Each door roller unit has two upright plastic rollers that steer it along the rail, and each needs a spindle: 100,000 a year. The spindle is fixed in a 7 mm hole through a 4 mm steel plate; the hole's upper edge opens to 7.6 mm, and the rail's roof is 18 mm above the plate.

The roller is 11.5 mm long with a 10 mm bore, and must spin freely in grease without lifting off. Its top face has a ring-shaped recess, 15.9 mm across outside, that should be kept covered. Side force is 150 N, up to 8 mm above the plate, in salt spray.

Riveting a pin tight must not pinch the roller, so a shoulder sets the space. The journal is 12 mm long against the roller's 11.5 mm and lands on the plate, which leaves 0.5 mm of end play however hard the rivet is formed. Its 9.7 mm diameter gives 0.3 mm of play in the bore.

Above it, a 16 mm head 2.5 mm thick keeps the roller on and roofs the recess. The pin stands 14.5 mm above the plate, 3.5 mm short of the roof.

The 7 mm tenon takes 150 × 8 / 33.7 = 36 MPa in bending. A 0.3 mm radius at its root eases the corner and sits in the hole's opened edge. Below the plate it is riveted to an 8.5 mm head. With such low stress, soft C10C wire will do. It is cold headed, the tenon extruded first and the head upset after, then zinc plated. To enter the hole, the plated tenon is 6.8 mm in diameter and about 6 mm long; riveting swells it to 7 mm and spreads the 2 mm that stands out into the lower head.

CAD program (FreeCAD, mm):

```python
"""Guide pin, drawn as riveted. The origin is on its axis at the plate's upper face; +z points down."""

import FreeCAD as App
import Part
from FreeCAD import Vector

PLATE_T = 4
HEAD_H, HEAD_EDGE = 2.5, 0.8  # the head above the roller: thickness, edge radius
MARK_D, MARK_R, MARK_DEPTH = 2.2, 0.8, 0.15  # the ring that the riveting tool leaves
GUIDE_W = 8
GUIDE_BORE = 10
HUB_H = 3.5
GUIDE_HEAD = 16
GUIDE_PLAY, GUIDE_END_PLAY, GUIDE_TENON, ROOT_R = 0.3, 0.5, 7, 0.3
GUIDE_RIVET = (8.5, 1.2)
JOURNAL_L = HUB_H + GUIDE_W + GUIDE_END_PLAY


def rod(diameter, start, end):
    """A round length along z."""
    return Part.makeCylinder(diameter / 2, end - start, Vector(0, 0, start))


def round_edges(shape, diameter, z):
    """The circular edges of that diameter at height z."""
    return [
        e
        for e in shape.Edges
        if isinstance(e.Curve, Part.Circle)
        and abs(e.Curve.Radius - diameter / 2) < 1e-5
        and abs(e.Curve.Center.z - z) < 1e-5
    ]


def rivet_head(diameter, height):
    """The flat head that orbital riveting spreads on a plane."""
    mark = Part.makeTorus(MARK_D / 2, MARK_R, Vector(0, 0, height + MARK_R - MARK_DEPTH))
    head = rod(diameter, 0, height)
    return head.makeFillet(height / 2, round_edges(head, diameter, height)).cut(mark)


def pin_head(diameter, under):
    """The head of a pin whose shank rises along z from there."""
    head = rod(diameter, under - HEAD_H, under)
    return head.makeFillet(HEAD_EDGE, round_edges(head, diameter, under - HEAD_H))


pin = pin_head(GUIDE_HEAD, -JOURNAL_L)
pin = pin.fuse(rod(GUIDE_BORE - GUIDE_PLAY, -JOURNAL_L, 0))
pin = pin.fuse(rod(GUIDE_TENON, 0, PLATE_T)).removeSplitter()
pin = pin.makeFillet(ROOT_R, round_edges(pin, GUIDE_TENON, 0))

rivet = rivet_head(*GUIDE_RIVET).translated(Vector(0, 0, PLATE_T))
result = pin.fuse(rivet).removeSplitter()
Part.show(result)
```
